We need 200 a year of the post that holds the right end of a hand-pushed saw's guide bar. The bar is 16 mm h6, and its axis runs 143 mm above the post's seat; it reaches 19.4 mm past the post's inner face and has no thread at this end. The seat is the 26 mm wide floor of a steel angle, 4 mm thick. From a centre 10.2 mm off the angle's wall, the floor has 9 mm holes 14 mm to each side across the bar, and a reamed 4 mm hole in the middle, on which the post must swivel into line before it is fixed. The angle's root may not be quite sharp. The carriage brings 100 N down, and its two rubber buffers, 14.5 mm either side of the bar at bar height, may push with 100 N along the bar. Indoor use.

The bar must be held square and firmly, yet its length should not need fitting. I mill the post from 6061-T6 aluminium, 50 x 20 x 156 mm, and anodise it. A reamed 16 mm bore goes right through, and an M6 thread from one side reaches it for a set screw, so the bar can sit wherever its length puts it.

The 20 mm thickness leaves 0.2 mm to the angle's wall for swivelling. Two M8 threads, 19 mm deep, and a press hole for a 4 mm dowel match the floor. The lower edges have 1 mm chamfers to clear the root.

A 100 N push at 143 mm gives 14.3 N m. At the foot, where the holes leave 30 mm of the 50 mm width, that is about 7 MPa, and the post bends 0.04 mm at the bar. Across the 50 mm width, both buffers land on solid metal. The top corners are rounded to 3 mm.

The part in build123d (millimetres):

```python
"""Right post."""

from collections import namedtuple
from math import radians, tan
from build123d import *

PITCH = {3: 0.5, 4: 0.7, 5: 0.8, 6: 1.0, 8: 1.25}
TAP_DRILL = {3: 2.5, 4: 3.3, 5: 4.2, 6: 5.0, 8: 6.8}
DRILL_POINT = tan(radians(31))
LEAD_IN = 0.4
PRESS = 0.02
UP = (0, 0, 1)
RIGHT = (1, 0, 0)
FRONT = (0, -1, 0)
SIDES = (-1, 1)
ON = (Align.CENTER, Align.CENTER, Align.MIN)
ANGLE = 30
ANGLE_T = 4
ROOT_RELIEF = 1  # chamfer on what lies in the angle's corner
BAR_D = 16
BAR_Z = 117
POST_T, POST_W, POST_H, POST_R = 20, 50, 156, 3
POST_Z = ANGLE_T - ANGLE
POST_SCREW_Y = 14
Bore = namedtuple("Bore", "at along d depth through tap tap_depth pitch countersink ream flat",
                  defaults=(True, 0, 0, 0, 0, False, False))


def tapped(at, along, screw, depth, through=False, pitch=None):
    """A thread of that depth; a blind one is drilled two pitches deeper."""
    core = screw - pitch if pitch else TAP_DRILL[screw]
    pitch = pitch or PITCH[screw]
    return Bore(at, along, core, depth if through else depth + 2 * pitch, through, screw, depth, pitch)


def reamed(at, along, d, depth, through=True):
    """An H7 hole with a lead-in."""
    return Bore(at, along, d, depth, through, countersink=d + 2 * LEAD_IN, ream=True)


def drill(holes):
    """Cuts the holes from the part being built."""
    for hole in holes:
        with Locations(Plane(hole.at, z_dir=hole.along)):
            Cylinder(hole.d / 2, hole.depth, align=ON, mode=Mode.SUBTRACT)
            if hole.tap:
                Cylinder(hole.tap / 2, hole.tap_depth, align=ON, mode=Mode.SUBTRACT)
            if hole.countersink:
                Cone(hole.countersink / 2, hole.d / 2, (hole.countersink - hole.d) / 2, align=ON, mode=Mode.SUBTRACT)
            if not hole.through and not hole.flat:
                with Locations((0, 0, hole.depth)):
                    Cone(hole.d / 2, 0, hole.d / 2 * DRILL_POINT, align=ON, mode=Mode.SUBTRACT)


POST_FOOT_HOLES = [tapped((0, side * POST_SCREW_Y, 0), UP, 8, 19) for side in SIDES] + [reamed((0, 0, 0), UP, 4 - PRESS, 11, through=False)]
RIGHT_POST_HOLES = [tapped((0, POST_W / 2, BAR_Z - POST_Z), FRONT, 6, POST_W / 2 - 6, through=True),
                    reamed((-POST_T / 2, 0, BAR_Z - POST_Z), RIGHT, BAR_D, POST_T), *POST_FOOT_HOLES]


def post_outline():
    with BuildSketch(Plane.YZ) as outline:
        Rectangle(POST_W, POST_H, align=(Align.CENTER, Align.MIN))
        fillet(outline.vertices().group_by(Axis.Y)[-1], POST_R)
    return outline.sketch


def post_blank():
    with BuildPart() as post:
        extrude(post_outline(), POST_T / 2, both=True)
        chamfer(post.edges().filter_by(Axis.Y).group_by(Axis.Z)[0], ROOT_RELIEF)
    return post.part


blank = post_blank()
with BuildPart() as post:
    add(blank)
    drill(RIGHT_POST_HOLES)

result = post.part
```
